An idler gear carries the drive along a robot's forearm to its wrist. It turns on one ball bearing over a fixed axle. Distances run outward from the forearm's machined face.

- Bearing: 17 × 40 × 12 mm, from 3 to 15 mm. It must not creep in the gear or walk out of it.
- Mates, on opposite sides: 20 teeth at 64.5 mm centres, face 1 to 19 mm; 70 teeth at 102 mm, face 2 to 18 mm. Both are module 1.5, 20°, unshifted, teeth 0.01 mm thin.
- Play per mesh: about 0.02 mm.
- Peak tooth force: 2,290 N at each mesh, reversing. The two add up at the bearing.
- Room: 55 mm radius. A cover lies at 27 mm within 30 mm of the axis, and at 22 mm beyond. Keep 26 mm across free outside the bearing for the axle's head.
- Greased; 1,500 a year.

Both centre distances give 66 teeth, 102 mm over the tips. The gear is 16MnCr5, hobbed and case-hardened, with flanks ground for the fine play.

A single ball bearing resists tilting poorly, so it has to lie under the tooth forces. The teeth are 16 mm wide, from 1 to 17 mm, and a 2 mm shoulder puts the bearing exactly in their middle. The outer ring turns under a load of fixed direction, so its seat is 0.02 mm tight.

A circlip in a 42.5 × 1.85 mm groove keeps the bearing in. That groove ends 0.15 mm short of the gear's face, too little to hold. A 50 mm hub, 5 mm long, puts 5.15 mm of steel behind it and reaches exactly 22 mm, inside the cover's 27 mm there.

Eight 16 mm holes on a 68 mm circle take out 0.2 kg. They leave a 5.6 mm rim under the teeth and 4.7 mm of wall outside the groove.

CAD program (CadQuery, mm):

```python
"""Bend idler. z = 0 is the inner face of the teeth, 1 mm out from the forearm's machined face; z runs outward."""

import math
import cadquery as cq

LEAD_IN = 0.5
RING_PRESS = 0.02
FINE_BACKLASH = 0.01  # off each gear's teeth; this gear and its mates have the fine one

MODULE, TEETH, WIDTH = 1.5, 66, 16
TIP = MODULE * (TEETH + 2)
IDLER_BEARING = (17, 40, 12)
CIRCLIP_GROOVE, CIRCLIP_SLOT = 42.5, 1.85
IDLER_SHOULDER = (WIDTH - IDLER_BEARING[2]) / 2
IDLER_HUB = (50, 5)
CIRCLIP_Z = IDLER_SHOULDER + IDLER_BEARING[2]
LENGTH = WIDTH + IDLER_HUB[1]


def blank():
    """The turned blank, with a chamfer on each outer corner."""
    tip, hub = TIP / 2, IDLER_HUB[0] / 2
    shoulder, bore = 35 / 2, (IDLER_BEARING[1] - RING_PRESS) / 2
    outside = [
        (tip - LEAD_IN, 0),
        (tip, LEAD_IN),
        (tip, WIDTH - LEAD_IN),
        (tip - LEAD_IN, WIDTH),
        (hub, WIDTH),
        (hub, LENGTH - LEAD_IN),
        (hub - LEAD_IN, LENGTH),
    ]
    inside = [
        (shoulder + LEAD_IN, 0),
        (shoulder, LEAD_IN),
        (shoulder, IDLER_SHOULDER - LEAD_IN),
        (shoulder + LEAD_IN, IDLER_SHOULDER),
        (bore, IDLER_SHOULDER),
        (bore, LENGTH - LEAD_IN),
        (bore + LEAD_IN, LENGTH),
    ]
    return (
        cq.Workplane("XZ")
        .polyline(outside + inside[::-1])
        .close()
        .revolve(360, (0, 0, 0), (0, 1, 0))
    )


def toothed(height):
    """A prism with involute gaps of 20 degrees, with a tooth on x."""
    pressure = math.radians(20)
    pitch = MODULE * TEETH / 2
    base, root, top = pitch * math.cos(pressure), pitch - MODULE * 1.25, TIP / 2 + 0.1
    thick = MODULE * math.pi / 2 - FINE_BACKLASH
    step = 2 * math.pi / TEETH

    def flank(r, side, middle):
        roll = math.acos(base / r)
        half = math.pi / TEETH - thick / (2 * pitch) - math.tan(pressure) + pressure + math.tan(roll) - roll
        angle = middle + side * half
        return r * math.cos(angle), r * math.sin(angle)

    mean = (root + top) / 2
    profile = cq.Workplane("XY").moveTo(*flank(top, -1, step / 2))
    for k in range(TEETH):
        middle = (k + 0.5) * step
        if k:
            profile = profile.lineTo(*flank(top, -1, middle))
        profile = (
            profile.threePointArc(flank(mean, -1, middle), flank(root, -1, middle))
            .lineTo(*flank(root, 1, middle))
            .threePointArc(flank(mean, 1, middle), flank(top, 1, middle))
        )
    return profile.close().extrude(height)


lightening_holes = cq.Workplane("XY").polarArray(68 / 2, 0, 360, 8).circle(16 / 2).extrude(WIDTH)
circlip_groove = (
    cq.Workplane("XY", origin=(0, 0, CIRCLIP_Z))
    .circle(CIRCLIP_GROOVE / 2)
    .extrude(CIRCLIP_SLOT)
)

result = (
    blank()
    .cut(lightening_holes)
    .intersect(toothed(LENGTH))
    .cut(circlip_groove)
)
```
